Two 12 V batteries leave a vehicle sideways as one pack. This is the carrier they stand in. Datum: x from the pack's middle, y along the way out, z from the channel floor it slides on.

- Batteries: each 197 mm in x, 166 mm in y, 12.5 kg, up to 2 mm over or under size. Sponge strips 5 mm thick go on both sides and work at 3.5 mm.
- Channel walls: x = ±115.2. Runners over them reach in to x = ±102, with undersides at z = 31.2. They must keep the pack down on bumps.
- Inner end stop: y = -215.2. There the M4 lock threads at x = ±60, y = 203 must line up.
- A strap over the batteries is held by M5 threads at x = 0, y = ±186.
- A removable screw in the channel wall, at y = 195, z = 16, reaches in to x = -108. It must halt the pack after 150 mm at most.
- The door closes at y = 225.
- 30 a year.

The pack must be held down yet slide freely, and the section does both. A strip of 1.9 mm DC01 is folded four times into a trough with outward lips. The lips reach x = ±114, so the runners cover 12 mm of each. They stand 1.2 mm below the runners and 1.2 mm off the channel walls. Their corners are chamfered by 5 mm to find the way in.

The walls are 204 mm apart inside, which gives a 197 mm battery its 3.5 mm of sponge on both sides. The floor rests on the channel along its whole length, so thin sheet carries the 25 kg.

The trough runs from y = -215.2 to 214. Pushed against the end stop, its two 4.5 mm holes lie over the lock threads.

Press-in studs at y = ±186 hold the strap. A third hole, in the wall at y = 45 and z = 16, takes a stud that meets the removable screw after about 145 mm. The pack's middle is then still over the channel, so it doesn't tip.

CAD program (FreeCAD, mm):

```python
"""Battery tray."""

import FreeCAD as App
import Part
from FreeCAD import Vector

UP = Vector(0, 0, 1)
FRONT = Vector(-1, 0, 0)
BOTH = (-1, 1)
GUARD = 1.52
SKIN = 1.9
LID = 3.04
FRAME = 4.76
HEAVY = 6.35
BEND = {GUARD: 2, SKIN: 2, LID: 3.2, FRAME: 5, HEAVY: 6.5}
CLEAR = {3: 3.4, 4: 4.5, 5: 5.5, 6: 6.6, 8: 9}  # ISO 273 medium
LENGTH = 1300
RAIL_Y = 220
FRAME_Z = 52
BAY = RAIL_Y - FRAME  # from the pack's middle to the inner end stop
FLOOR_LENGTH = 240
BATTERY_SIZE = (197, 166, 171)
LINER_ROOM = 3.5
BATTERY_TRAY_Z, BATTERY_TRAY_Y, BATTERY_TRAY_RIM = FRAME_Z + FRAME, (-BAY, 214), 30  # against the inner end stop its lock holes line up
BATTERY_TRAY_HALF, BATTERY_TRAY_LIP = BATTERY_SIZE[0] / 2 + LINER_ROOM + SKIN, FLOOR_LENGTH / 2 - FRAME - 1.2
OUT_STOP_Y, OUT_STOP_Z, OUT_TRAVEL = 195, BATTERY_TRAY_Z + 16, 150
STRAP_STUD_Y = 186
TRAY_LOCKS = [(s * 60, 203) for s in BOTH]
OUT_STUD = Vector(SKIN - BATTERY_TRAY_HALF, OUT_STOP_Y - OUT_TRAVEL, OUT_STOP_Z)


def folded(corners, t):
    """Section of a sheet with square bends. The corners trace one face; the metal lies to their right."""
    points = [Vector(x, 0, z) for x, z in corners]
    ways = [(b - a).normalize() for a, b in zip(points, points[1:])]
    rights = [Vector(), *(Vector(w.z, 0, -w.x) * t for w in ways), Vector()]
    backs = [p + a + b for p, a, b in zip(points, rights, rights[1:])]

    face_radii, back_radii = [0], [0]
    for a, b in zip(ways, ways[1:]):
        inside, outside = BEND[t], BEND[t] + t
        right_turn = a.x * b.z - a.z * b.x < 0
        face_radii.append(outside if right_turn else inside)
        back_radii.append(inside if right_turn else outside)
    face_radii.append(0)
    back_radii.append(0)

    outline = points + backs[::-1]
    radii = face_radii + back_radii[::-1]
    edges = []
    last = outline[0]
    for i in range(1, len(outline)):
        p, r = outline[i], radii[i]
        if r == 0:
            edges.append(Part.LineSegment(last, p).toShape())
            last = p
            continue
        u = (outline[i - 1] - p).normalize()
        v = (outline[(i + 1) % len(outline)] - p).normalize()
        start, end = p + u * r, p + v * r
        middle = p + (u + v) * (r * (1 - 0.5 ** 0.5))
        edges.append(Part.LineSegment(last, start).toShape())
        edges.append(Part.Arc(start, middle, end).toShape())
        last = end
    edges.append(Part.LineSegment(last, outline[0]).toShape())
    return Part.Face(Part.Wire(edges))


def holes(d, spots, way=UP, depth=LENGTH):
    return [Part.makeCylinder(d / 2, 2 * depth, Vector(*p) - way * depth, way) for p in spots]


side = [(BATTERY_TRAY_LIP, BATTERY_TRAY_RIM - SKIN), (BATTERY_TRAY_HALF, BATTERY_TRAY_RIM - SKIN), (BATTERY_TRAY_HALF, 0)]
section = folded(side + [(-x, z) for x, z in side[::-1]], SKIN)
section.translate(Vector(0, BATTERY_TRAY_Y[0], 0))
part = section.extrude(Vector(0, BATTERY_TRAY_Y[1] - BATTERY_TRAY_Y[0], 0))
lip_corners = [e for e in part.Edges if abs(e.CenterOfMass.x) > BATTERY_TRAY_LIP - 1 and e.Length < 2 * SKIN]
part = part.makeChamfer(5, lip_corners)
part = part.cut(
    holes(5, [(0, s * STRAP_STUD_Y) for s in BOTH])
    + holes(5, [OUT_STUD - Vector(0, 0, BATTERY_TRAY_Z)], FRONT, 2 * SKIN)
    + holes(CLEAR[4], TRAY_LOCKS)
)

result = part
Part.show(result)
```
